Keep a board camera dry at 500 m, where the sea presses with 5 MPa. The camera is 24 mm across and 33 long, looks through a round acrylic window of 34 × 8 mm, and is held by two M2 screws 19 mm apart.

Distances run back from the window's inner face. The camera's front stands 2 mm behind it. A retaining ring with an M38 × 1.5 thread presses the window on and reaches 12 mm back. A hanger clamps a 38 mm barrel over 20 mm of length, centred at 27 mm. The cable enters from behind through a fitting with an M10 stud, 9 mm long, under a hexagon 14 mm across flats, and a zinc anode 14 mm across needs an M4 thread for a 5 mm stud, also behind. Twenty are made a year.

A round cup with one open end needs only one seal for the window, and a lathe makes it from bar. Aluminium 6061-T6, anodised, is light and easy to thread. Between the 38 mm barrel and the 26 mm bore the wall is 6 mm. Behind the thread a relief groove leaves 4.8 mm, where the sea's pressure gives only 22 MPa.

The window rests on a step of 30 mm diameter, 1.1 mm high. A 1.5 mm O-ring around that step is squeezed by a quarter when the window meets the metal, so the squeeze doesn't depend on how hard the ring is tightened.

The floor is 12 mm thick because of what is screwed into it. The cable's M10 port goes through, 5.5 mm off centre. The anode's hole is 7.5 mm deep on the other side, and the camera's screw holes are 4.5 mm deep from within. The anode's thread is closed with a rubber plug while the cup is anodised, and so stays bare: oxide there would insulate the zinc from the aluminium, and it would protect nothing. The cup is 47 mm long, with a rounded tail.

The part in FreeCAD (millimetres):

```python
"""Pilot housing. Its axis is z, which points toward the window; z = 0 is the retaining ring's front, 11 mm ahead of the window's inner face."""

import math
import FreeCAD as App
import Part
from FreeCAD import Vector

ANODE_STUD = (4, 5)
ANODE_TAP = 7.5  # plugged while the cup is anodised, so that the zinc touches bare metal
PORT_THREAD = 10
BEZEL_GRIP = 12

body = 38
barrel = 38
lip = 3
window = 34
thick = 8
bore = 26
length = 58
floor = 12
tail = 32
cord = 1.5
screw = 2
pitch = 19
port = -5.5
anode = (10, 0)


def half_section(outside, inside):
    """The section of a turned piece. Both lists run down the axis as (diameter, z); a third number is the radius of an arc to that point."""
    ring = [*outside, *inside[::-1]]
    edges = []
    for a, b in zip(ring, ring[1:] + ring[:1]):
        start, end = Vector(a[0] / 2, 0, a[1]), Vector(b[0] / 2, 0, b[1])
        if len(b) == 3:
            chord = end - start
            sagitta = b[2] - math.sqrt(b[2] ** 2 - (chord.Length / 2) ** 2)
            bulge = Vector(-chord.z, 0, chord.x).normalize() * sagitta
            edges.append(Part.Arc(start, (start + end) * 0.5 + bulge, end).toShape())
        else:
            edges.append(Part.LineSegment(start, end).toShape())
    return Part.Face(Part.Wire(edges))


def circle_of(diameter, count, start=0):
    return [(diameter / 2 * math.cos(a), diameter / 2 * math.sin(a)) for a in (math.radians(start + 360 * k / count) for k in range(count))]


seat = -lip - thick
ledge = seat - 0.75 * cord
end = seat - BEZEL_GRIP
ring_step = window - 2 * cord - 1
floor_z = floor - length
floor_tap = 2 * screw + 0.5

housing_outside = [
    (ring_step, seat), (ring_step, ledge), (body - 2, ledge), (body, ledge - 1), (body, end),
    (body - 2.4, end), (body - 2.4, end - 2.5), (body, end - 2.5),
    (barrel, 1.5 * (barrel - tail) - length), (tail, -length, 2.5 * (barrel - tail)),
]
housing_inside = [(bore + 1, seat), (bore, seat - 0.5), (bore, floor_z), (0, floor_z), (0, -length)]

cup = half_section(housing_outside, housing_inside).revolve(Vector(0, 0, 0), Vector(0, 0, 1), 360)

floor_holes = [Part.makeCylinder(screw / 2, floor_tap, Vector(x, y, floor_z - floor_tap)) for x, y in circle_of(pitch, 2, 90)]
anode_hole = Part.makeCylinder(ANODE_STUD[0] / 2, ANODE_TAP, Vector(*anode, -length))
port_hole = Part.makeCylinder(PORT_THREAD / 2, floor, Vector(port, 0, -length))

result = cup.cut([*floor_holes, anode_hole, port_hole])
Part.show(result)
```
